This member ties together the two upright posts of a wheeled concrete mixer's stand.

- The posts are steel box tubes, 40 × 50 mm with 2 mm walls. Their 50 mm faces look at each other, 810 mm apart. The member closes against both.
- Datum: the middle between the posts. A 45° brace, 40 mm wide, lands on the top face at each end, from 243 to 314 mm out.
- The top face lies 514 mm above the ground. A drum swings above it and comes down to 535 mm.
- Loads: 150 Nm of twist along its length, and 80 Nm of bending in the vertical plane at the engine's end.
- Outdoors, splashed with cement and hosed.
- 2,000 a year.

Twist is the larger load, so I want a closed section. The posts' own stock, 40 × 50 × 2 mm box tube in S235, does it: 150,000 / (2 × 38 × 48 × 2) = 21 MPa in shear. Set with its 50 mm side upright, it bends with 80,000 / 4,700 = 17 MPa.

That way up, the 40 mm width stays within the posts' 50 mm faces, and the braces land flush with its sides.

The ends are sawn square at 810 mm, so no notching is needed. Once both ends are welded the tube is shut, and heated air would blow through the last of the weld. A 4 mm vent in the middle of the underside lets it out and does not collect rain. Black paint goes on after welding.

The part in FreeCAD (millimetres):

```python
"""Crossbar. It lies along z, with y up; the origin is the middle of its length and section."""

import FreeCAD as App
import Part
from FreeCAD import Vector

POST_X = 425
POST_W = 40
POST_D = 50
TUBE_WALL, TUBE_R = 2, 4
BAR_HALF = POST_X - POST_W / 2


def rounded_bar(width, depth, radius, start, end):
    bar = Part.makeBox(width, depth, end - start, Vector(-width / 2, -depth / 2, start))
    return bar.makeFillet(radius, [e for e in bar.Edges if e.BoundBox.ZLength > 1])


def box_tube(start, end):
    outer = rounded_bar(POST_W, POST_D, TUBE_R, start, end)
    inner = rounded_bar(
        POST_W - 2 * TUBE_WALL, POST_D - 2 * TUBE_WALL, TUBE_R - TUBE_WALL, start, end
    )
    return outer.cut(inner)


# vent for welding
vent = Part.makeCylinder(2, 10, Vector(0, -POST_D / 2 - 5, 0), Vector(0, 1, 0))

result = box_tube(-BAR_HALF, BAR_HALF).cut(vent)
Part.show(result)
```
